- Two of these turn against each other without touching and carry air round a blower's chamber.
- Datum: shaft axis, drive-end face of the rotor at Z = 0.
- Its twin turns 125 mm away, a quarter turn out of phase and in the opposite direction. Gear backlash between them is 0.13 mm at the pitch line.
- Chamber: bore radius 97.3 mm, length 162 mm; cold end gaps of 0.12 mm at the gear end and 0.23 mm at the drive end.
- The rotor stands against a 45 mm collar of the shaft at the gear end. A bearing at that end holds the shaft lengthwise within 0.04 mm, so the rotor grows toward the drive end.
- Shaft seat 40.02 mm, with a 39.95 mm pilot over the first 20 mm. A 12 mm wide key stands to a radius of 23 mm, in line with the lobes.
- Air at 0.98 bar, peak torque 69 N m, up to 2,500 rpm, up to 50 K hotter than the chamber wall.
- No oil is allowed.
- 1,200 a year.

Growth decides the material. The bearing's 0.04 mm leaves 0.19 mm of the 0.23 mm gap at the drive end. Over 162 mm and 50 K, grey iron lengthens 0.09 mm; aluminium would take 0.19 mm, all of it. So the rotor is cast iron with a milled profile.

Tip and waist are arcs centred on the 125 mm pitch circle, joined by involutes, so the gap between the twins stays 0.26 mm through the turn. Backlash uses 0.13 x cos 45° = 0.09 mm of it. The tip radius of 97.08 mm leaves 0.22 mm to the wall.

The waist is 55.3 mm thick, with 7.7 mm of iron beside the bore. The keyway points into the lobes, where there is metal to spare.

A 50 mm hole through each lobe saves 4.6 kg a rotor. The holes are bored true to the shaft seat for balance. The bore is relieved to 40.5 mm over the first 18 mm, above the shaft's pilot.

The part in CadQuery (millimetres):

```python
"""Rotor."""

from math import cos, pi, radians, sin
import cadquery as cq

MODULE, TEETH = 2.5, 50  # a quarter turn is 12.5 teeth, so equal gears with a tooth along the lobes mesh
CENTRES = MODULE * TEETH
PITCH_R = CENTRES / 2
LOBE_ANGLE, LOBE_GAP, GEAR_END_GAP, DRIVE_END_GAP = 45, 0.26, 0.12, 0.23  # a shim, chosen by depth gauge, sets the gap at the gear end
LOBE_R = pi / 4 * PITCH_R * cos(radians(LOBE_ANGLE))
LOBE_HOLE_D, LOBE_HOLE_X = 50, 60  # bored true to the shaft seat, so the rotor is in balance
EDGE = 0.5
LENGTH = 162
ROTOR_LENGTH = LENGTH - GEAR_END_GAP - DRIVE_END_GAP
ROTOR_BORE = 40
ROTOR_RELIEF_D, ROTOR_RELIEF = 40.5, 18  # the bore is relieved over the pilot
ROTOR_KEY = (12, 8, 140, 15, -7)
KEY_PLAY = 0.3


def polar(r, angle):
    return cq.Vector(r * cos(radians(angle)), r * sin(radians(angle)))


def flank(angle, grow=-LOBE_GAP / 2):
    """The point of a lobe's involute that meshes at this angle of the pitch circle: 0 at the tip's arc, 90 at the waist's."""
    return polar(PITCH_R, angle) + polar(LOBE_R * (1 - angle / 45) + grow, angle + 90 - LOBE_ANGLE)


def rotor_outline(grow=-LOBE_GAP / 2):
    """Tip and waist are arcs about points of the pitch circle, joined by involutes."""
    tip = PITCH_R + LOBE_R + grow
    waist = PITCH_R - LOBE_R + grow
    points = [flank(a, grow).toTuple()[:2] for a in range(0, 91, 3)]
    upper_left = [(-x, y) for x, y in reversed(points)]
    lower_left = [(-x, -y) for x, y in points]
    lower_right = [(x, -y) for x, y in reversed(points)]
    return (
        cq.Workplane("XY")
        .moveTo(*points[0])
        .spline(points)
        .threePointArc((0, waist), upper_left[0])
        .spline(upper_left)
        .threePointArc((-tip, 0), lower_left[0])
        .spline(lower_left)
        .threePointArc((0, -waist), lower_right[0])
        .spline(lower_right)
        .threePointArc((tip, 0), points[0])
        .close()
    )


def keyway(key):
    width, height, _, floor, _ = key
    return (
        cq.Workplane("XY")
        .box(floor + height + KEY_PLAY, width, ROTOR_LENGTH, centered=(False, True, False))
        .edges("|Z")
        .fillet(EDGE)
    )


rotor = (
    rotor_outline()
    .extrude(ROTOR_LENGTH)
    .faces(">Z")
    .workplane(origin=(0, 0, 0))
    .cskHole(ROTOR_BORE, ROTOR_BORE + 2 * EDGE, 90)
    .pushPoints([(LOBE_HOLE_X, 0), (-LOBE_HOLE_X, 0)])
    .hole(LOBE_HOLE_D)
    .cut(cq.Workplane("XY").circle(ROTOR_RELIEF_D / 2).extrude(ROTOR_RELIEF))
    .cut(keyway(ROTOR_KEY))
)

result = rotor
```
